In a cloth gripper's head, this part ties together a sloping seat, an air ejector and the actuator of a clamping finger. Datum: the ejector's axis, on the seat's face; x along the actuator's shaft, z away from the seat.

- Seat: 62 mm wide, from y = 24 to 70. M4 threads at (±18, 53); 4 mm pegs, 2 mm high, at (±18, 32).
- Ejector, on the side away from the seat: four M4 threads on a 25 mm radius, at 45° to the axes. Its nozzle's 18 mm tail passes through towards the seat's side. The nozzle's 22 mm end face must be held in against 136 N.
- Actuator: 42 mm round, axis at y = 49, z = 62, mounting face at x = −33, body towards +x. Pilot 14 mm, 2 mm long; four M3 on a 24 mm square.
- The finger, at x = 0, pushes the actuator away from the seat with 14 N.
- 100 a year.

Two mounting faces stand square to each other, so one folded sheet serves: 2 mm 304, laser-cut, with a single bend of 2 mm inside radius.

The flat part is 62 mm wide, like the seat, and ends in a half round about the ejector. Its 18.4 mm hole passes the nozzle's tail but leaves a ledge 1.8 mm wide under the 22 mm face, so the sheet itself keeps the nozzle in. The peg holes are 4.4 mm: the pegs place the bracket while its two screws go in.

The leg is 42 mm wide, as wide as the actuator, with a 14.3 mm pilot hole. The finger's 14 N acts about 34 mm from the leg and bends it with 480 N mm. The stress is 480 / (42 × 2²/6) = 17 MPa, and the leg gives way by about 0.15 mm at the shaft, which the clamping finger follows.

A 20 × 34 mm window lies over the seat.

The model, in CadQuery:

```python
"""Module bracket. u, v and n are the program's x, y and z, which run as the brief's do; the brief's datum lies at (0, -82, 43)."""

import math
import cadquery as cq

CLEAR = {3: 3.4, 4: 4.5, 5: 5.5, 6: 6.6}
WEDGE_W = 62
SHEET, BEND_R = 2, 2
PLATE_N, PLATE_V, PLATE_CORNER = 43, -12, 5
PLATE_TOP = PLATE_N + SHEET
PLATE_SCREWS = [(-18, -29), (18, -29)]
PEGS, PEG_D, PEG_PLAY = [(-18, -50), (18, -50)], 4, 0.4
WINDOW, WINDOW_AT = (20, 34), (-2, -37)  # in the bracket, over the seat
LEG_U, LEG_TOP, LEG_CORNER = -WEDGE_W / 2 - BEND_R, 124, 13
PIVOT_V, PIVOT_N, EJECTOR_V = -33, 105, -82
LUG_R = 25
WAIST_D = 18
ACTUATOR_D = 42
BOLT_SQUARE = 24
ACTUATOR_PILOT = 14


def polar(r, degrees):
    return r * math.cos(math.radians(degrees)), r * math.sin(math.radians(degrees))


def flat_plate():
    """The bracket's flat face, in u and v."""
    window = (
        cq.Workplane("XY", origin=(*WINDOW_AT, PLATE_N))
        .rect(*WINDOW)
        .extrude(SHEET)
        .edges("|Z")
        .fillet(4)
    )
    return (
        cq.Workplane("XY", origin=(0, 0, PLATE_TOP))
        .moveTo(-WEDGE_W / 2, EJECTOR_V)
        .lineTo(-WEDGE_W / 2, PLATE_V)
        .lineTo(WEDGE_W / 2, PLATE_V)
        .lineTo(WEDGE_W / 2, EJECTOR_V)
        .threePointArc((0, EJECTOR_V - WEDGE_W / 2), (-WEDGE_W / 2, EJECTOR_V))
        .close()
        .extrude(-SHEET)
        .edges("|Z")
        .edges(">(1, 1, 0)")
        .fillet(PLATE_CORNER)
        .pushPoints([(0, EJECTOR_V)])
        .hole(WAIST_D + 0.4)
        .pushPoints([(u, EJECTOR_V + v) for u, v in LUGS])
        .hole(CLEAR[4])
        .pushPoints(PLATE_SCREWS)
        .hole(CLEAR[4])
        .pushPoints(PEGS)
        .hole(PEG_D + PEG_PLAY)
        .cut(window)
    )


def upright_leg():
    """The bracket's leg above its bend, in v and n."""
    foot = PLATE_TOP + BEND_R
    return (
        cq.Workplane("YZ", origin=(LEG_U, PIVOT_V, PIVOT_N))
        .moveTo(0, (foot + LEG_TOP) / 2 - PIVOT_N)
        .rect(ACTUATOR_D, LEG_TOP - foot)
        .extrude(-SHEET)
        .edges("|X and >Z")
        .fillet(LEG_CORNER)
        .pushPoints([(0, 0)])
        .hole(ACTUATOR_PILOT + 0.3)
        .pushPoints(BOLTS)
        .hole(CLEAR[3])
    )


def square_bend():
    """A square bend of the sheet, from the plate up to the leg."""
    outer = BEND_R + SHEET
    return (
        cq.Workplane("XZ", origin=(-WEDGE_W / 2, PLATE_V, PLATE_TOP + BEND_R))
        .moveTo(0, -BEND_R)
        .threePointArc(polar(BEND_R, 225), (-BEND_R, 0))
        .lineTo(-outer, 0)
        .threePointArc(polar(outer, 225), (0, -outer))
        .close()
        .extrude(ACTUATOR_D)
    )


LUGS = [polar(LUG_R, a) for a in (45, 135, 225, 315)]
BOLTS = [(x * BOLT_SQUARE / 2, y * BOLT_SQUARE / 2) for x in (-1, 1) for y in (-1, 1)]

result = flat_plate().union(square_bend()).union(upright_leg())
```
